A 3 mm steel cable lifts the squeegee of a floor scrubber. It arrives nearly horizontally from an actuator, and this part turns it down through about a right angle. The part runs on a fixed 10 mm stainless pin between two lugs 21 mm apart. From the pin's centre, the cable must fall 18.5 mm to the rear, and a flat chassis plate lies 24 mm above. Normal pull is about 300 N, rising to 2,000 N if the linkage jams and the actuator stalls. Each lift moves only some 41 mm of cable, in dirty spray and without grease. Make 400 a year.

Slow, short strokes without grease suit a plain plastic bearing, so I turn the pulley from acetal and let it run directly on the pin with a 10.2 mm bore.

The cable's path sets the groove: 18.5 mm less half the cable gives a 17 mm radius. The flanges reach 22.5 mm. They stand 2.5 mm above the cable and leave 1.5 mm under the chassis plate. That is half the cable, so when it slackens as the squeegee rides over a bump, the plate keeps it in at the top. Flanges of 21 mm would leave 3 mm, the cable's own thickness, and it could climb out of the groove. But the plate is flat, and 20° further round the gap is 3 mm again. So I ask the lugs' designer to let both lugs reach 32 mm to the rear of the pin's centre and take a 5 mm split pin across, 26 mm behind that centre and level with it, put in after the cable. It clears the flanges by 1 mm and keeps the cable in where it leaves the pulley; without it, the cable can still climb out there. I also ask that the lugs be welded to the plate on their outer sides only, as a bead inside would foul the flanges. The groove is 5 mm wide with a flat floor, a plain plunge cut.

I make the body 20 mm wide, which fills the lugs with 0.5 mm of play each side and spreads the load. A right-angle turn puts 1.41 times the pull on the pin. At 300 N that is 2 MPa over 10 × 20 mm; in a stall it is 14 MPa, acceptable for a rare event. A ball bearing would gain nothing here.

The part in CadQuery (millimetres):

```python
"""Pulley."""

import cadquery as cq

PULLEY_R = 17

r = PULLEY_R

# the flanges leave half the cable's thickness under the chassis plate, which keeps a slack cable in
result = (
    cq.Workplane("XZ")
    .polyline([(5.1, -10), (r + 5.5, -10), (r + 5.5, -2.5), (r, -2.5), (r, 2.5), (r + 5.5, 2.5), (r + 5.5, 10), (5.1, 10)])
    .close()
    .revolve(360, (0, 0, 0), (0, 1, 0))
)
```
